Two parallel rods take turns in blocking a track, and this loose piece between them must let one go in only while the other is fully out.

Datum is the point midway between the rods, on the middle plane of a cross slot in hardcoated aluminium. The slot is 7.95 mm wide and 12.95 mm high under its cover. The rod axes are 14.25 mm to each side. Each rod is 12.45 mm square in front and 7.94 mm round behind. With a rod out, its shoulder lies 3.0 mm ahead of the datum, and the shoulder's upright edges are rounded to 1 mm. Bevels above and below leave these edges about 11.6 mm high where they bear. Over the last 3.5 mm before the shoulder the shank flares to 10.4 mm, in a hollow arc of 5.6 mm radius.

A waiting rod pulls rearward on the piece with up to 265 N. It may drop back 0.64 mm at most, and must push the piece across as soon as the other rod is out. It works greased, with some condensation. Quantity: 1,000 a year.

The length does the interlocking. The gap between the two squares is 16.05 mm, and between one square and the other shank it is 18.3 mm. At 17.8 mm the shuttle fits only the second, so one rod always stays out.

Its 7.8 mm width leaves 0.15 mm in the slot. The ends are half-round, radius 3.9 mm, and a waiting rod's edge meets them at 50° after about 0.3 mm. That slope also drives the shuttle across, so it needs no spring. At the shoulder the flare narrows the 18.3 mm gap to 17.1 mm, but the half-round end stays clear of it: when the edge bears, the centres of the two arcs lie 1.4 mm apart, which leaves 5.6 - 3.9 - 1.4 = 0.3 mm.

At 265 N the contact force is 265 / sin 50° = 346 N. Spread along a line of about 11.6 mm, it gives roughly 1.17 GPa. This calls for O1 tool steel, milled from flat bar and hardened through. Flanks and faces are ground to slide freely, and the ends are polished.

The height is 12.8 mm, 0.15 mm less than the slot. Blackening and grease are its only protection from damp.

The model, in OpenSCAD:

```openscad
// Shuttle. X runs across the rods; the underside lies at z = 0, on the slot's floor, 6.675 below the datum between the rods' axes.

$fn = 96;

AXIS_Z = 15.1;
SQUARE = 12.45;
GUIDE_PLAY = 0.1;
GUIDE = SQUARE + GUIDE_PLAY;
LINER_PROUD = 0.4;  // the slot's floor lies this much lower than the surface that guides the rods
DECK_Z = AXIS_Z + GUIDE / 2;
FLOOR_Z = AXIS_Z - GUIDE / 2 - LINER_PROUD;
SHUTTLE_L = 17.8;
SHUTTLE_W = 7.8;
SHUTTLE_EDGE = 0.3;
SHUTTLE_PLAY = 0.15;
SHUTTLE_H = DECK_Z - FLOOR_Z - SHUTTLE_PLAY;

module shuttle() {
    r = SHUTTLE_W / 2;
    hull()
        for (side = [-1, 1])
            translate([side * (SHUTTLE_L - SHUTTLE_W) / 2, 0, 0]) {
                cylinder(h = SHUTTLE_EDGE, r1 = r - SHUTTLE_EDGE, r2 = r);
                translate([0, 0, SHUTTLE_EDGE])
                    cylinder(h = SHUTTLE_H - SHUTTLE_EDGE, r = r);
            }
}

shuttle();
```
